The ABS hood of a driverless truck, under 10 kg with its console, stands at its front on two upright 8 mm pins and must find them when one person lowers it without seeing them. Design the piece between hood and pin, 80 a year: the pin rises 18 mm from a flat steel tab, its axis lies 18 mm behind the hood's inner face, which is curved to 1,146 mm, and the hood's lower edge must hang 2 mm above the tab. The pins stand 314 mm apart on that curve, and their spacing may be off by a millimetre.

The piece must join a curved plastic skin, carry half the hood and guide it blind. Printed in ABS, like the hood, it can be glued to it with a bond between equal plastics, and 80 a year do not pay for a mould.

It is a block 44 mm wide, 35 mm deep and 20 mm high, whose front follows the 1,146 mm curve. Its underside stands on the tab, 2 mm below the hood's edge, so the lug itself sets the gap. About 790 mm² of bond carries 50 N.

The hole is a slot, 8.5 mm fore and aft and 10.5 mm along the curve. It locates the hood within 0.25 mm in one direction and forgives 1.25 mm of pin spacing in the other. A 4 mm chamfer at the bottom widens the mouth to 16.5 × 18.5 mm, which catches the pin.

CAD program (CadQuery, mm):

```python
"""Hood lug."""

import cadquery as cq

NOSE_R = 1150
HOOD_T = 4
HOOD_PIN_R = NOSE_R - 22
HOOD_TAB = (44, 34, 10)
HOOD_LUG_T = 20
HOOD_LUG_SLOT, HOOD_LUG_CONE = (10.5, 8.5), 4  # a funnel finds the pin, and the slot forgives the pins' pitch


def nose_tab(radius, thickness):
    """A tab that lies against the inside of the nose, round a hood pin at the origin."""
    nose = cq.Workplane("XY").center(0, HOOD_PIN_R).circle(radius).extrude(thickness)
    return (
        cq.Workplane("XY")
        .center(0, -HOOD_TAB[1] / 4)
        .rect(HOOD_TAB[0], HOOD_TAB[1] * 1.5)
        .extrude(thickness)
        .edges("|Z")
        .fillet(5)
        .intersect(nose)
    )


slot = cq.Workplane("XY").slot2D(*HOOD_LUG_SLOT).extrude(HOOD_LUG_T)

lug = (
    nose_tab(NOSE_R - HOOD_T, HOOD_LUG_T)
    .cut(slot)
    .faces("<Z")
    .edges(cq.selectors.BoxSelector((-6, -6, -1), (6, 6, 1)))
    .chamfer(HOOD_LUG_CONE)
)

result = lug
```
